A steel bar presses against a stack of empty wine bottles to centre it. Something must lie between steel and glass.

- The bar's face is 1,160 mm long and 80 mm high, flat, in stainless steel. Three tapped holes open in it at mid-height: M10 in the centre and M12 at 265 mm to each side. The rods screwed into them from behind end 0.5 mm under the face.
- A sloping lead-in plate is welded along the face's lower edge; keep off the weld. The plate's upper edge stands 2 mm proud of the face.
- Up to 16 bottles of 74 mm diameter touch at once, under 314 N in all.
- The stack may slide along the face a little as it is centred.
- Wet glass and traces of oil from the air cylinders occur.
- Yearly need: 40.

Shared among 16 bottles, 314 N is about 20 N each, so the layer only has to soften the contact and let uneven bottles bed in. A 3 mm sheet does that, and stands 1 mm further out than the lead-in's edge, so that the glass meets rubber and not steel; a thinner sheet would lose that. NBR suits the traces of oil.

The pad is a plain strip of 1,150 x 70 mm. That leaves 5 mm of bare steel all round, which keeps it clear of the lead-in's weld and keeps its edge from overhanging the bar. The corners are rounded to 5 mm so that they do not start to peel.

It is cut by laser from sheet: 40 strips a year do not call for a mould or a cutting die. There are no holes, so no screw head can meet the glass. The strip is glued to the bar; keep the glue out of the three tapped holes, since the rods are screwed in afterwards.

The model, in FreeCAD:

```python
"""Long pad."""

import FreeCAD as App
import Part
from FreeCAD import Vector

BAR_W = 80
BAR_LONG = 1160
PAD_T = 3

length = BAR_LONG - 10
width = BAR_W - 10
radius = 5

pad = Part.makeBox(length, width, PAD_T, Vector(-length / 2, -width / 2, 0))
corners = [
    e for e in pad.Edges
    if e.BoundBox.ZLength > PAD_T / 2
]
result = pad.makeFillet(radius, corners)

Part.show(result)
```
